We need a round ear cap for the head of a toy robot, the same piece left and right, 100,000 a year.

Take the centre of its seat as datum, with y up the seat and z outward. The seat is a flat round recess in the head, 28.8 mm across. A slot in its middle is 4.6 mm high and 3.3 mm wide. Behind the slot, one rib above and one below run inward, 4.2 mm apart, and end 5.4 mm behind the seat; the space beyond them is free. The head's mould opens forward, so the seat can't have deep round holes.

The shoulder drive swings past about 4.3 mm off the seat at its closest. The child pushes the cap on by hand, and it must then stay on against a 40 N pull.

With ribs to catch behind and no deep holes to press into, a snap is the natural fastening. ABS, injection moulded, bends far enough for it.

The cap is 28.5 mm across and 4 mm high, which clears the passing shoulder by 0.3 mm. It is hollow with a 1.3 mm wall and has a bevelled, rounded rim.

Two legs stand at its centre, each 1.2 mm thick and 3 mm wide, with a 1.6 mm slit between them. Their barbs catch about 0.4 mm behind the ribs. Going in, each leg bends that far over 6 mm: 1.5 × 1.2 × 0.42 / 6.05² = 2.1% strain, fine for a few fittings. The catch is square, so pulling doesn't cam it open; 40 N puts about 5.6 MPa on the two legs. Ribs joined by a web carry the legs inside the cap, so only the legs bend. A slide in the mould forms the barbs.

The part in build123d (millimetres):

```python
"""Ear."""

import math
from statistics import fmean
from build123d import *

FLOW = math.inf  # a rounding that takes all of both its edges


def oblong(x0, x1, y0, y1, r=0):
    return [(x0, y0, r), (x1, y0, r), (x1, y1, r), (x0, y1, r)]


TRIM = 1.3
DRAFT = 0.8
SLIGHT = 0.6
SNAP_SLIT = 1.6
SNAP_LEG = 1.2
SNAP_WIDTH = 3
SNAP_REACH = 5.4
SNAP_LENGTH = 7.3
SNAP_WEB = 1
BARB = 0.5
SLOT_X = SNAP_SLIT / 2 + SNAP_LEG + 0.1
EAR_D = 28.5
EAR_HEIGHT = 4


def flipped(outline):
    return [(-x, y, r) for x, y, r in reversed(outline)]


def inward(outline):
    """The inward normals of the edges before and after each corner."""
    normals = [Vector(a[1] - b[1], b[0] - a[0]).normalized() for a, b in zip(outline, outline[1:] + outline[:1])]
    return list(zip(normals[-1:] + normals[:-1], normals))


def inset(outline, by):
    """The outline drawn in by one distance, or by a pair of them at each corner."""
    out = []
    for k, ((x, y, r), (m, n)) in enumerate(zip(outline, inward(outline))):
        a, b = by[k] if isinstance(by, list) else (by, by)
        sine, cosine = m.cross(n).Z, m.dot(n)
        move = (m + n) * ((a + b) / 2 / (1 + cosine)) + (m - n) * ((a - b) / 2 / max(1 - cosine, 0.4))
        out.append((x + move.X, y + move.Y, r and max(r - min(a, b) * sine / (1 + cosine), min(r, 0.3))))
    return out


def spans(points, radii, lengths):
    """Straights (two points) and curves (three) along a polygon; it is closed if it has as many lengths as points. The last rounding may run into a point of radius None."""
    count, cuts, out = len(points), [], []
    for k, length in enumerate(lengths):
        p, q, r, s = points[k], points[(k + 1) % count], radii[k], radii[(k + 1) % count]
        r, s = (FLOW, 0) if s is None else (r, s)
        a, b = min(r / length, 0.45), min(s / length, 0.45)
        a, b = (0.5, 0.5) if r == s == FLOW else (1 - b, b) if r == FLOW else (a, 1 - a) if s == FLOW else (a, b)
        cuts.append((p + (q - p) * a, q + (p - q) * b, FLOW not in (r, s)))
    for k, (start, end, straight) in enumerate(cuts):
        out += [[cuts[k - 1][1], points[k], start]] * bool(radii[k]) + [[start, end]] * straight
    return out


def ring(z, outline):
    points = [Vector(x, y, z) for x, y, _ in outline]
    return spans(points, [r for *_, r in outline], [(q - p).length for p, q in zip(points, points[1:] + points[:1])])


def rim(curves):
    return Wire([Edge.make_bezier(*c) if len(c) > 2 else Edge.make_line(*c) for c in curves])


def slopes(a, b):
    """How far each edge leans in from station a to station b, at each corner, in radians."""
    return [[math.atan2(n.dot(Vector(q[0] - p[0], q[1] - p[1])), abs(b[0] - a[0])) for n in pair] for p, q, pair in zip(a[1], b[1], inward(a[1]))]


def hollowed(stations, wall):
    """The stations of the surface that lies one wall inside. It runs past the first station, which is the open side."""
    way, out = math.copysign(1, stations[-1][0] - stations[0][0]), []
    leans = [slopes(a, b) for a, b in zip(stations, stations[1:])]
    for k, (z, outline, r) in enumerate(stations):
        before, after = leans[max(k - 1, 0)], leans[min(k, len(leans) - 1)]
        mean = [[((a + b) / 2, (b - a) / 2) for a, b in zip(p, q)] for p, q in zip(before, after)]
        rise = -abs(wall) / 2 if k == 0 else -wall if k == len(leans) else -wall * fmean(math.sin(a) / math.cos(d) for p in mean for a, d in p)
        full = (0.6 if r == FLOW else 1)
        by = [tuple((wall / math.cos(d * full) + rise * math.sin(a)) / math.cos(a) for a, d in p) for p in mean]
        out.append((z + way * rise, inset(outline, by), r and max(r - wall * 0.6, min(r, 0.4))))
    return out


def patch(net):
    if len(net) == len(net[0]) == 2:
        (a, b), (d, c) = net
        if abs((b - a).cross(d - a).normalized().dot(c - a)) < 1e-8:
            return Face(Wire.make_polygon([a, b, c, d]))
    return Face.make_bezier_surface([list(row) for row in net])


def body(stations, wall=0, lean=0, about=0):
    """A solid lofted through stations, from its parting outward; with wall, the room inside. lean tilts its far face about y = about."""
    z0, z1 = stations[0][0], stations[-1][0]
    stations = hollowed(stations, wall) if wall else stations
    z, outline, edge = stations[-1]
    levels = [(z, outline) for z, outline, _ in stations] + [(z, inset(outline, edge))] * bool(edge)
    rings = [[[p + Vector(0, 0, lean * (p.Y - about) * (p.Z - z0) / (z1 - z0)) for p in curve] for curve in ring(*level)] for level in levels]
    steps = [fmean((q[0] - p[0]).length for p, q in zip(a, b)) for a, b in zip(rings, rings[1:])]
    radii = [0, *(r for *_, r in stations[1:])] + [None] * bool(edge)
    faces = [Face(rim(rings[0])), Face(rim(rings[-1]))]
    for curves in zip(*rings):
        faces += [patch(net) for net in zip(*(spans(column, radii, steps) for column in zip(*curves)))]
    return Solid(Shell(faces))


def slab(outline, tip, root, draft=DRAFT):
    """A drafted prism: the outline at z = tip, wider toward z = root."""
    return body([(root, inset(outline, -abs(root - tip) * math.tan(math.radians(draft))), 0), (tip, outline, 0)])


def turned(profile, at=(0, 0)):
    """A solid of revolution about z from its (radius, z) corners."""
    return Solid.revolve(Face(Wire.make_polygon([(r, 0, z) for r, z in profile])), 360, Axis.Z).moved(Location((*at, 0)))


def snap_place(at, seat, turn=0, way=-1):
    """The frame of a snap or peg: it enters along -z, and a snap's barbs point along x."""
    return Pos(*at, seat) * Rot(0, 0, turn) * (Rot() if way < 0 else Rot(180, 0, 0))


def snap_taper(reach=SNAP_WIDTH / 2):
    """The room of a snap, which narrows toward its tip; with reach, drawn out to one side."""
    outline = oblong(-SLOT_X - 1.5, SLOT_X + 1.5, -SNAP_WIDTH / 2, reach)
    return body([(0, outline, 0), (-SNAP_LENGTH, inset(outline, 0.1), 0)])


def across_y(profile, half):
    return Solid.extrude(Face(Wire.make_polygon([(x, -half, z) for x, z in profile])), (0, 2 * half, 0))


def snaps(spots, seat, turn=0, ramped=False):
    """The two legs of each snap, with a lead-in of 25 degrees and a catch that is square, or ramped at 45."""
    slit, leg = SNAP_SLIT / 2, SNAP_SLIT / 2 + SNAP_LEG
    catch = [(leg + BARB, -SNAP_REACH - 0.42), (leg, 0.08 - SNAP_REACH)] if ramped else [(leg + BARB, -SNAP_REACH - 0.15), (leg, -SNAP_REACH - 0.15)]
    profile = [(slit, 0), (slit, -SNAP_LENGTH), (leg - 0.1, -SNAP_LENGTH), (leg + BARB, -SNAP_REACH - 0.65), *catch, (leg, -0.3), (leg + 0.3, 0)]
    legs = [across_y([(s * x, z) for x, z in profile], SNAP_WIDTH) & snap_taper() for s in (1, -1)]
    return [snap_place(at, seat, turn) * leg for at in spots for leg in legs]


def snap_posts(spots, seat, top, turn=0):
    """The two ribs on which the legs stand inside a hollow piece of trim. A web joins them, so that only the legs bend."""
    ribs = [slab(o, 0, top - seat, SLIGHT) for o in handed(oblong(SNAP_SLIT / 2, SLOT_X + BARB, -SNAP_WIDTH / 2, SNAP_WIDTH / 2))]
    web = slab(oblong(-SLOT_X, SLOT_X, -SNAP_WEB / 2, SNAP_WEB / 2), 0, top - seat, SLIGHT)
    return [snap_place(at, seat, turn) * web.fuse(*ribs) for at in spots]


def handed(outline):
    return outline, flipped(outline)


def ear_form(wall=0):
    r = EAR_D / 2 - wall
    return turned([(0, -wall), (r + wall * 0.13, -wall), (r - 0.2, 1.8 - wall * 0.4), (r - 2.6 + wall * 0.6, EAR_HEIGHT - wall), (0, EAR_HEIGHT - wall)])


with BuildPart() as part:
    add(ear_form())
    fillet([e for e in part.edges().filter_by(GeomType.CIRCLE) if e.arc_center.Z > 1], 0.6)
    add(ear_form(TRIM), mode=Mode.SUBTRACT)
    add([*snap_posts([(0, 0)], 0, EAR_HEIGHT - 1, 90), *snaps([(0, 0)], 0, 90)])

result = part.part
```
